A short shaft in a robot's wrist carries a small mitre gear at its inner end and a belt pulley at its outer end. Positions are outward from the point where the two gear axes cross.

The gear lies from 8.2 to 20 (its teeth reach in to 6.7), two 698 ball bearings from 20 to 26 and 44 to 50, a lip seal from 37.5 to 42.5, and the pulley from 50 to 63. All have an 8 mm bore, and gear and pulley have 2 mm keyways with set screws. The shaft is pushed through bearings and seal from the gear's end. The mating gear's shaft stops 8 mm from the crossing point, and a cover stands at 65.8.

Peak torque is 0.5 N m, belt pull about 100 N at 58, speed up to 4,200 rpm, with constant reversing. 300 a year.

Since every bore is 8 mm and the shaft goes in from one end, it can be a plain 8 mm pin without shoulders. The gear's back rests on the inner bearing and the pulley's boss on the outer one, so they locate it.

It runs from 8 to 64. That fills the gear and the pulley and leaves 1.8 mm to the cover.

The belt's pull bends it most at the outer bearing: 100 N × 11 mm gives about 22 MPa, low for C45 even with reversing. Two keyseats, 2 wide, 1.2 deep and 10 long, have their middles at 14.5 and 57, on the same side, so they are milled in one set-up. Each key takes 0.5 / 0.004 = 125 N. Lead-ins of 0.5 mm at both ends ease the shaft into the seal's lip, but the pulley's keyseat, from 52 to 62, passes through the lip too. As drawn its edges are sharp and can cut the lip: they must be broken by 0.2 mm and smoothed before the shaft is pushed in.

The model, in OpenSCAD:

```openscad
// Idler shaft.

$fn = 96;

eps = 0.01;
lead = 0.5;  // lead-in chamfer of seats, spigots and shafts
key_wide = 2;
key_sunk = 1.2;
key_long = 10;
wrist_belt_y = 58;
head_mitre_screw_at = 14.5;
d = 8;
start = 8;
end = 64;
wrist_key_y = wrist_belt_y - 1;
keys = [head_mitre_screw_at, wrist_key_y];  // the middles of its keyseats, on the +y side

// A shaft with a lead-in at both ends.
module shaft(d, start, end) {
    r = d / 2;
    rotate_extrude()
        polygon([
            [0, end], [r - lead, end], [r, end - lead],
            [r, start + lead], [r - lead, start], [0, start]
        ]);
}

// The seat for a key, in a shaft of this size.
module keyseat(d, middle) {
    half = (key_long - key_wide) / 2;
    hull()
        for (z = [middle - half, middle + half])
            translate([0, d / 2 - key_sunk, z])
                rotate([-90, 0, 0])
                    cylinder(d = key_wide, h = key_sunk + eps);
}

difference() {
    shaft(d, start, end);
    for (middle = keys)
        keyseat(d, middle);
}
```
